Side member of a spraying drone's body. It joins two end boxes and carries tank and battery. Datum: its midpoint; y rearward, z up.
- Box faces bear on its inner side, centred at y −277, z +92.5 and y +277, z −92.5.
- Outside each box an arm bracket bolts through it into the box. From the box's centre, M6 bolts lie 22 mm toward the middle at z ±16 and 23 mm away at z ±12.5; 6 mm dowels at z ±19.
- Cables cross at each centre (25 mm way on the inner side, 22 mm on the outer) and run from end to end.
- M5 screws, heights square to the line between centres. Outer side: y −180, −55, 5 at −14. Inner side: y 85, 140, 195 at −14; y 115, 185 at +16; y −215, 35 on the line and 20 mm vertically below it.
- Loads: 430 N at mid-length; the arms add 157 N m of sagging.
- Wet with pesticide. 500 a year.

Cables must run along it and both sides take screws, so it is a box tube: 6061-T6, 25 × 60 × 2 mm, sawn to 660 mm, drilled in a jig and anodised.

The skewed bolt pattern sets the height. The bolts need spacers, or they would crush the 2 mm walls, so the inner wall has 10.1 mm holes for 10 mm spacers and the outer wall 6.6 mm holes for the bolts alone. On the 18.5° slope the farthest spacer hole reaches 27 mm from the middle line, just inside the 28 mm half-height of the room. The ends run 38 mm past the boxes' centres, which leaves about 7 mm of metal beyond the last hole.

Bending is modest: 430 × 554 / 4 = 60 N m and the arms' 157 N m make 217 N m, or about 46 MPa. No hand reaches inside, so the twelve M5 points are 7 mm holes for blind rivet nuts.

CAD program (build123d, mm):

```python
"""Beam left, drawn level: origin at its midpoint, y along the tube to the rear, z square to it, outer side at -x.

In place it falls 18.5 degrees to the rear. FRONT_Z and REAR_Z are heights above the ground, where the midpoint lies at 477.5.
"""

import math
from collections import namedtuple
from build123d import *

EAST, WEST, AFT, FORE, UP, DOWN = (Vector(v) for v in ((1, 0, 0), (-1, 0, 0), (0, 1, 0), (0, -1, 0), (0, 0, 1), (0, 0, -1)))
BOTH = (1, -1)
PITCH = {3: 0.5, 4: 0.7, 5: 0.8, 6: 1, 8: 1.25, 12: 1.75, 16: 2}  # ISO 261, coarse
CLEAR = {3: 3.4, 4: 4.5, 5: 5.5, 6: 6.6, 8: 9}  # ISO 273, medium


def cos(degrees):
    return math.cos(math.radians(degrees))


def tan(degrees):
    return math.tan(math.radians(degrees))


FRONT_Z, REAR_Z, FRAME_Y = 570, 385, 277
BEAM_W, BEAM_H, BEAM_WALL, BEAM_OVER = 25, 60, 2, 38
BEAM_Z = (FRONT_Z + REAR_Z) / 2
SLOPE = math.degrees(math.atan2(FRONT_Z - REAR_Z, 2 * FRAME_Y))
BEAM_L = round(2 * (FRAME_Y / cos(SLOPE) + BEAM_OVER))
CORNER_BOLTS = [(y, s * z) for y, z in ((22, 16), (-23, 12.5)) for s in BOTH]  # y toward the aircraft's middle
CORNER_DOWELS = (19, -19)
DOWEL_D = 6
CORNER_WAY = 25
BEAM_WAY = 22
SPACER_D = 10
RIVET_NUT_D = 7
TANK_FRONT = -215
TANK_BACK = 35
CRADLE_SCREW_Y = (-180, -55, 5)
SCREW_LINE = -14
GUIDE_SCREWS = (-20, 0)
BAY_SCREW_Y = (85, 140, 195)
MOUTH_SCREW_Y = (115, 185)
MOUTH_LINE = 16
Drilled = namedtuple("Drilled", "at along d depth kind", defaults=["drill"])
TAP_RUN_OUT = 2  # pitches of core hole under a thread


def drill(holes):
    """Cuts holes out of the piece that is being built."""
    cuts = []
    for hole in holes:
        mouth = Plane(origin=hole.at, z_dir=hole.along).offset(-0.5)
        cuts.append(Solid.make_cylinder(hole.d / 2, hole.depth + 0.5, mouth))
        if hole.kind == "tap":
            cuts.append(Solid.make_cylinder((hole.d - PITCH[hole.d]) / 2, TAP_RUN_OUT * PITCH[hole.d] + 0.1, mouth.offset(hole.depth + 0.4)))
    add(cuts, mode=Mode.SUBTRACT)


def on_beam(y, off=0):
    """The height of the beam's middle line at y, off above it measured square to the beam."""
    return BEAM_Z - y * tan(SLOPE) + off / cos(SLOPE)


BEAM_PLACE = Pos(0, 0, BEAM_Z) * Rot(-SLOPE, 0, 0)
CRADLE_SCREWS = [(y, on_beam(y, SCREW_LINE)) for y in CRADLE_SCREW_Y]
BAY_SCREWS = [(y, on_beam(y, SCREW_LINE)) for y in BAY_SCREW_Y]
MOUTH_SCREWS = [(y, on_beam(y, MOUTH_LINE)) for y in MOUTH_SCREW_Y]
RAIL_SCREWS = [(y, on_beam(y) + z) for y in (TANK_FRONT, TANK_BACK) for z in GUIDE_SCREWS]
ENDS = ((-FRAME_Y, FRONT_Z), (FRAME_Y, REAR_Z))
BEAM_BOLTS = [(y - math.copysign(1, y) * inward, z + up) for y, z in ENDS for inward, up in CORNER_BOLTS]
INNER_NUTS = BAY_SCREWS + MOUTH_SCREWS + RAIL_SCREWS


def beam_holes(side):
    """In the beam's own axes."""
    def wall(outer, y, z, d):
        at = (BEAM_PLACE.inverse() * Pos(side * outer * BEAM_W / 2, y, z)).position
        return Drilled(at, WEST * side * outer, d, BEAM_WALL + 1)

    holes = [wall(outer, y, z, d) for y, z in BEAM_BOLTS for outer, d in ((1, CLEAR[6]), (-1, SPACER_D + 0.1))]
    holes += [wall(outer, y, z + up, DOWEL_D + 0.1) for y, z in ENDS for up in CORNER_DOWELS for outer in BOTH]
    holes += [wall(outer, y, z, d) for y, z in ENDS for outer, d in ((1, BEAM_WAY), (-1, CORNER_WAY))]
    holes += [wall(1, y, z, RIVET_NUT_D) for y, z in CRADLE_SCREWS]
    return holes + [wall(-1, y, z, RIVET_NUT_D) for y, z in INNER_NUTS]


side = -1

with BuildPart() as tube:
    Box(BEAM_W, BEAM_L, BEAM_H)
    Box(BEAM_W - 2 * BEAM_WALL, BEAM_L, BEAM_H - 2 * BEAM_WALL, mode=Mode.SUBTRACT)
    drill(beam_holes(side))

result = tube.part
```
